- Rigid thumb of a child's prosthetic hand, swung 90 degrees by a servo to meet the index and middle fingertips.
- Datum: on the swing axis, level with the servo's top; x out along the open thumb, z to the fingertips, palm side at -y.
- Drive: a horn with a 6 mm hub from z 0.7 to 5.7. Its arm is 2 mm thick, flush with the hub's top, and reaches 16.5 mm toward +x, with an M2 screw at x 13.5.
- Free pivot: a fixed 2 mm pin on the axis, ending at z -33.2, between the palm at z -36.4 and the servo's underside at z -32.7.
- Palm and servo between them reach 10 mm from the axis at the bottom and 15 mm at the top.
- The fingertips arrive 50 mm from the axis, about 30 mm up.
- Loads at the pad: 9 N in use, and 30 N pushing the open thumb back against a stop 14 mm from the axis.
- Gloved, everyday use; 20 a year.

A yoke round the servo takes side loads off its output, so thumb and yoke are one powder-printed PA12 piece. It is printed flat, with yoke and strut in the layers.

The upper arm is 5 mm thick, the height of the horn's hub. It meets the stop, which takes 30 x 50 / 14 = 107 N. The horn's arm lies in a recess with 0.2 mm of play, over a hole for an M2 insert. The lower lug has only 3.7 mm of room; at 2.7 mm thick it keeps 0.5 mm on both sides. Its bore is reamed to 2.1 mm for the 2 mm pin.

The yoke's inner face curves from 13 mm out at the lug to 20.4 mm at the upper arm, clear of the palm. A sloping strut ties the lug to the thumb's root, with a triangular window between strut and spine.

The digit is 11.6 mm thick, in two lengths of 20 and 19.5 mm that lean outward. Its pad is a sloping facet turned 48 degrees toward the palm side, to face the fingertips.

The model, in CadQuery:

```python
"""Thumb."""

import math
import cadquery as cq

SEAT_PLAY = 0.2  # a side, where a printed seat takes a bought part
RUNNING_GAP = 0.5  # between a yoke and the palm: the horn alone locates a yoke, and its pivot floats by this much
LEAD_IN = 0.4
SERVO_W, SERVO_T, SERVO_H = 31.5, 9.5, 32.7
SERVO_AXIS = 7  # from the nearer edge
SERVO_MID = SERVO_AXIS - SERVO_W / 2
HUB_D, HUB_LOW, HUB_TOP = 6, 0.7, 5.7
HORN_T, HORN_REACH, HORN_TIP_R = 2, 16.5, 2.2
HORN_ROOT_R = 2.7
HORN_SCREW_AT = 13.5
YOKE_END = 2.3  # the driven arm of a yoke stops this far from the axis
INSERT_D, INSERT_L = 3, 3  # heat-set insert M2
PIN_BORE = 2.1
SEAM = 0.3
MID_WALL = 3  # between the two servos
LEDGE = 3.8
THUMB_SERVO_LOW = 7.5
THUMB_AXIS = cq.Vector(-SERVO_MID, -(MID_WALL + SERVO_T) / 2, THUMB_SERVO_LOW + SERVO_H)
THUMB_D, FRAME_T, FRAME_EDGE = 11.6, 11.2, 0.8
THUMB_ROOT = cq.Vector(37.7, 0, -1.2)
THUMB_PHALANGES = [(20, 23.5), (19.5, 18.5)]  # length, lean from the axis
THUMB_FLARE = [(0, 8.8), (0.5, 7.5), (1.4, 6.6), (2.7, 6), (4.5, 5.8)]  # along the thumb, reach toward the yoke
THUMB_DOME = 7
PAD_TURN, PAD_DEPTH, PAD_START, PAD_R, PAD_EDGE = 48, 5, 0.5, 50, 1.5
STRUT_LEAN, STRUT_BLANK, THUMB_SINK = 35, 70, 2.5
LUG_LOW, LUG_TOP, LUG_R = LEDGE + RUNNING_GAP - THUMB_AXIS.z, -SERVO_H - RUNNING_GAP, 4.1
ARM_END_W, ARM_TAPER_TO, LUG_TAPER_TO = 8.4, 17, 10.5
SPINE = [(13, LUG_TOP), (18.3, -17), (20.4, HUB_LOW)]  # the arc of its inner face
THUMB_WINDOW = [(23.8, 0.4), (35.8, -4.8), (20.6, -25.4)]
WINDOW_CORNERS = [2, 2.6, 1.3]


def hole(at, along, d, depth, lead_in=LEAD_IN):
    """The room of a hole that starts at a face, with a chamfered mouth."""
    r = d / 2
    room = (
        cq.Workplane("XZ")
        .polyline([(0, -0.1), (r + lead_in + 0.1, -0.1), (r, lead_in), (r, depth), (0, depth)])
        .close()
        .revolve(360, (0, 0, 0), (0, 1, 0))
    )
    return room.val().moved(cq.Location(cq.Plane(at, (1, 0, 0), along)))


def oval(plane, width, front, back):
    """A section of two half ellipses: width along the plane's y, front toward its +x, back toward its -x."""
    halves = [
        cq.Edge.makeEllipse(front, width / 2, angle1=-90, angle2=90),
        cq.Edge.makeEllipse(back, width / 2, angle1=90, angle2=270),
    ]
    return cq.Wire.assembleEdges(halves).moved(cq.Location(plane))


def sharp_edges(part):
    """The edges at which two faces meet in a convex corner."""
    solid = part.val()

    def is_sharp(edge):
        faces = edge.ancestors(solid, "Face").Faces()
        if len(faces) != 2:
            return False
        middle = edge.positionAt(0.5)
        one, other = (face.normalAt(middle) for face in faces)
        if one.getAngle(other) <= math.radians(30):
            return False
        return not solid.isInside(middle + (one - other).normalized() * 0.05)

    return part.edges().filter(is_sharp)


def round_corners(prism, corners):
    """Fillets of a prism along y, at corners given as (x, z) and radius."""
    for (x, z), radius in corners:
        prism = prism.edges(cq.NearestToPointSelector((x, 0, z))).fillet(radius)
    return prism


def horn_outline(height, play=0.0):
    root, tip, length = HORN_ROOT_R + play, HORN_TIP_R + play, HORN_REACH - HORN_TIP_R
    return (
        cq.Workplane("XY", origin=(0, 0, height))
        .moveTo(0, -root)
        .lineTo(length, -tip)
        .threePointArc((length + tip, 0), (length, tip))
        .lineTo(0, root)
        .close()
    )


def horn_seat():
    """What a yoke's driven arm leaves free for the horn, in the servo's frame."""
    mouth = [horn_outline(HUB_TOP + rise, SEAT_PLAY + SEAM + rise).val() for rise in (-LEAD_IN, LEAD_IN)]
    return (
        horn_outline(HUB_TOP - HORN_T, SEAT_PLAY)
        .extrude(2 * HORN_T)
        .union(cq.Solid.makeLoft(mouth, True))
        .union(cq.Workplane("XY").circle(HUB_D / 2 + SEAT_PLAY).extrude(2 * HUB_TOP))
        .union(hole((HORN_SCREW_AT, 0, HUB_TOP - HORN_T), (0, 0, -1), INSERT_D, INSERT_L + 1, 0.2))
    )


def lean(angle):
    """The way of a part of the thumb that leans out from its axis."""
    return cq.Vector(math.sin(math.radians(angle)), 0, math.cos(math.radians(angle)))


def leaning_plane(origin, angle):
    """The plane across a part of the thumb that leans out from its axis."""
    return cq.Plane(origin, lean(angle + 90), lean(angle))


def thumb_digit():
    """The thumb from its root: a flared foot, two round phalanges, and a domed tip with its teardrop pad."""
    r = THUMB_D / 2
    (first, a), (second, b) = THUMB_PHALANGES
    knuckle = THUMB_ROOT + lean(a) * first

    tip = (
        cq.Workplane("XZ")
        .moveTo(0, -THUMB_DOME)
        .lineTo(r, -THUMB_DOME)
        .lineTo(r, second - THUMB_DOME)
        .ellipseArc(r, THUMB_DOME, angle1=0, angle2=90)
        .close()
        .revolve(360, (0, 0, 0), (0, 1, 0))
    )
    pad = (  # the pad, facing -x
        cq.Workplane("XZ", origin=(0, THUMB_D, 0))
        .moveTo(-r - 0.3, PAD_START)
        .radiusArc((PAD_DEPTH - r, second + 0.5), PAD_R)
        .lineTo(-THUMB_D, second + 0.5)
        .lineTo(-THUMB_D, PAD_START)
        .close()
        .extrude(2 * THUMB_D)
    )
    tip = tip.cut(pad)
    tip = sharp_edges(tip).filter(lambda e: 0 <= e.Center().z <= second).fillet(PAD_EDGE)
    tip = tip.rotate((0, 0, 0), (0, 0, 1), PAD_TURN).val().moved(cq.Location(leaning_plane(knuckle, b)))

    foot = [oval(leaning_plane(THUMB_ROOT + lean(a) * along, a), THUMB_D, r, reach) for along, reach in THUMB_FLARE]
    sunk = leaning_plane(THUMB_ROOT - lean(STRUT_LEAN) * THUMB_SINK, a)
    sole = cq.Solid.makeLoft([oval(sunk, FRAME_T - 1, FRAME_T / 2 - 0.3, r), foot[0]], True)
    beyond = cq.Workplane(leaning_plane(knuckle, (a + b) / 2)).circle(THUMB_D).extrude(2 * THUMB_D)
    phalanx = cq.Workplane(leaning_plane(THUMB_ROOT + lean(a) * THUMB_FLARE[-1][0], a)).circle(r).extrude(first)
    return (
        cq.Workplane(obj=sole)
        .union(cq.Solid.makeLoft(foot))
        .union(phalanx.cut(beyond))
        .union(cq.Workplane(obj=tip).intersect(beyond))
    )


half, first = FRAME_T / 2, THUMB_PHALANGES[0][1]
crest = THUMB_ROOT + lean(first - 90) * ((HUB_TOP - THUMB_ROOT.z) / math.sin(math.radians(first)))
heel = THUMB_ROOT + lean(first + 90) * THUMB_D

thumb = (  # upper arm, spine, lug and strut
    cq.Workplane("XZ", origin=(0, THUMB_D, 0))
    .moveTo(*SPINE[0])
    .threePointArc(SPINE[1], SPINE[2])
    .lineTo(YOKE_END, HUB_LOW)
    .lineTo(YOKE_END, HUB_TOP)
    .lineTo(crest.x, crest.z)
    .lineTo(heel.x, heel.z)
    .lineTo(heel.x, LUG_LOW)
    .lineTo(-THUMB_D, LUG_LOW)
    .lineTo(-THUMB_D, LUG_TOP)
    .close()
    .extrude(2 * THUMB_D)
)
thumb = round_corners(thumb, [(SPINE[0], 2), (SPINE[-1], 2), ((crest.x, crest.z), 6)])

strut = (  # the strut's back is half round
    cq.Workplane(leaning_plane(THUMB_ROOT - lean(STRUT_LEAN) * STRUT_BLANK, STRUT_LEAN))
    .moveTo(0, -half)
    .threePointArc((half, 0), (0, half))
    .lineTo(-STRUT_BLANK, half)
    .lineTo(-STRUT_BLANK, -half)
    .close()
    .extrude(STRUT_BLANK + 2 * THUMB_D)
)
thumb = thumb.intersect(strut)

for low, end, wide, to in ((LUG_LOW, 0, LUG_R, LUG_TAPER_TO), (HUB_LOW - 3, YOKE_END - 1, ARM_END_W / 2, ARM_TAPER_TO)):  # both arms taper toward the axis
    arm = (
        cq.Workplane("XY", origin=(0, 0, low))
        .moveTo(to + 1, half)
        .lineTo(to, half)
        .tangentArcPoint((end, wide), relative=False)
        .tangentArcPoint((end, -wide), relative=False)
        .tangentArcPoint((to, -half), relative=False)
        .lineTo(to + 1, -half)
        .close()
        .extrude(9)
    )
    around = cq.Workplane("XY", origin=(-2 * FRAME_T, 0, low)).box(to + 2 * FRAME_T, 2 * FRAME_T, 9, centered=(False, True, False))
    thumb = thumb.cut(around.cut(arm))

window = cq.Workplane("XZ", origin=(0, THUMB_D, 0)).polyline(THUMB_WINDOW).close().extrude(2 * THUMB_D)
thumb = thumb.cut(round_corners(window, zip(THUMB_WINDOW, WINDOW_CORNERS)))
thumb = sharp_edges(thumb).fillet(FRAME_EDGE)

result = (
    thumb.union(thumb_digit())
    .cut(horn_seat())
    .cut(cq.Workplane(obj=hole((0, 0, LUG_LOW), (0, 0, 1), PIN_BORE, LUG_TOP - LUG_LOW + 1, 0.3)))
)
```
